We need a bracket that ties the outlet end of a 40 mm fan to its tray and earths the tray on the bay's roof. Take x from the centre plane, y from the fan's outlet face (positive into the fan), z from the bay floor.

The fan axis is at z 20.7, and its 37.9 mm bore, round a 22 mm hub, blows toward -y. Its upper holes, at x ±16, z 36.7, take 4 mm screws. The tray offers two lugs with their tops at z 40.9 and M2.5 countersunk screws at x ±16, y -8.7. The screw heads are 4.7 mm wide and 1.05 mm high, and the nuts in the lugs have countersunk mouths that clear them. Nothing but the earthing contacts may rise above z 41.4. The roof is bare steel at z 41.6. A grille begins at y -12.8, with gaps in its top edge from x 6 to 13.1 each side, open down to z 39.8.

Each contact should press with 1 to 3 N and stay elastic over 100 insertions, in air up to 60 °C. Yearly need: 100,000.

Stainless 304, 0.5 mm thick, fills the height between lugs and top limit, springs well enough, and gives bare metal for the contact without plating. It is a single right-angle bend from a progressive die.

Two fingers 3.2 mm wide reach out through the grille's gaps. Each ends in a dimple 0.5 mm high, which the roof presses down 0.3 mm. If a finger were rooted at the bend, its 12.5 mm length would see about 280 MPa, above the yield of soft 304. The slots beside it therefore run round the bend and 2.6 mm down the upright plate. That lowers the stress to about 180 MPa and the force to between 1.5 and 2 N.

The opening for the air stops at z 37.2 to leave a strip under those slots. It covers about 4% of the outlet, which I accept. The top holes are countersunk so that the screws lie flush.

CAD program (OpenSCAD, mm):

```openscad
/* Fan bracket. */

$fn = 96;

FAN = 40;
HOLE_PITCH = 32;
FAN_SCREW_HOLE = 4.2;
T = 0.7;
TOP = FAN + 2 * T;
AXIS_Z = FAN / 2 + T;
WALL_FRONT = -12.7;
FIXING_Y = -8.7;
SCREW_X = 16;
SINK = 0.35;
SCREW_HEAD = 4.7;
BRACKET_HALF = 19.8;
FINGER_X = 9.6;
FINGER_W = 3.2;
FINGER_SLOT = 0.9;
FINGER_TIP = -14.3;
BRACKET_T = 0.5;
FINGER_ROOT = 38.8;
DIMPLE_D = 0.9;
DIMPLE_H = 0.5;
LUG_TOP = TOP - BRACKET_T;
ARCH = [[15.2, 32.3], [9.8, 37.2]];  // the opening for the air

t = BRACKET_T;
dimple_y = FINGER_TIP + FINGER_W / 2;
slot_offset = (FINGER_W + FINGER_SLOT) / 2;
eps = 0.01;

// quarter of the bend, as [y, z] points
function bend(r, angles) =
    [for (a = angles) [-2 * t + r * cos(a), TOP - 2 * t + r * sin(a)]];

// bent sheet
module sheet() {
    step = 360 / $fn;
    rotate([90, 0, 90])
        linear_extrude(2 * BRACKET_HALF, center = true)
            polygon(concat(
                [[0, ARCH[0][1]]],
                bend(2 * t, [0 : step : 90]),
                [[WALL_FRONT, TOP], [WALL_FRONT, LUG_TOP]],
                bend(t, [90 : -step : 0]),
                [[-t, ARCH[0][1]]]
            ));
}

// air opening and fan screw holes
module openings() {
    translate([0, eps, 0])
        rotate([90, 0, 0])
            linear_extrude(t + 2 * eps) {
                polygon([
                    [ARCH[0][0], ARCH[0][1] - eps],
                    ARCH[0],
                    ARCH[1],
                    [-ARCH[1][0], ARCH[1][1]],
                    [-ARCH[0][0], ARCH[0][1]],
                    [-ARCH[0][0], ARCH[0][1] - eps]
                ]);
                for (side = [-1, 1])
                    translate([side * HOLE_PITCH / 2, AXIS_Z + HOLE_PITCH / 2])
                        circle(d = FAN_SCREW_HOLE);
            }
}

// earthing finger, free round the bend: the roof of the bay presses it down about 0.3, with 1.5 N
module slots() {
    for (side = [-1, 1], edge = [-1, 1])
        translate([
            side * FINGER_X + edge * slot_offset - FINGER_SLOT / 2,
            WALL_FRONT - eps,
            FINGER_ROOT
        ])
            cube([FINGER_SLOT, -WALL_FRONT + 2 * eps, TOP - FINGER_ROOT + eps]);
}

// round finger tips with pressed dimples
module pads() {
    for (side = [-1, 1])
        translate([side * FINGER_X, dimple_y, LUG_TOP])
            cylinder(h = t, d = FINGER_W);
}

module dimples() {
    for (side = [-1, 1])
        translate([side * FINGER_X, dimple_y, TOP - eps])
            cylinder(h = DIMPLE_H + eps, r1 = DIMPLE_D / 2 + DIMPLE_H + eps, r2 = DIMPLE_D / 2);
}

// countersunk fixing holes
module fixing_holes() {
    hole = SCREW_HEAD - 2 * SINK;
    for (side = [-1, 1])
        translate([side * SCREW_X, FIXING_Y, 0]) {
            translate([0, 0, LUG_TOP - eps])
                cylinder(h = t + 2 * eps, d = hole);
            translate([0, 0, TOP - SINK])
                cylinder(h = SINK + eps, r1 = hole / 2, r2 = SCREW_HEAD / 2 + eps);
        }
}

difference() {
    union() {
        difference() {
            sheet();
            openings();
            slots();
        }
        pads();
        dimples();
    }
    translate([0, 0, -t])
        dimples();
    fixing_holes();
}
```
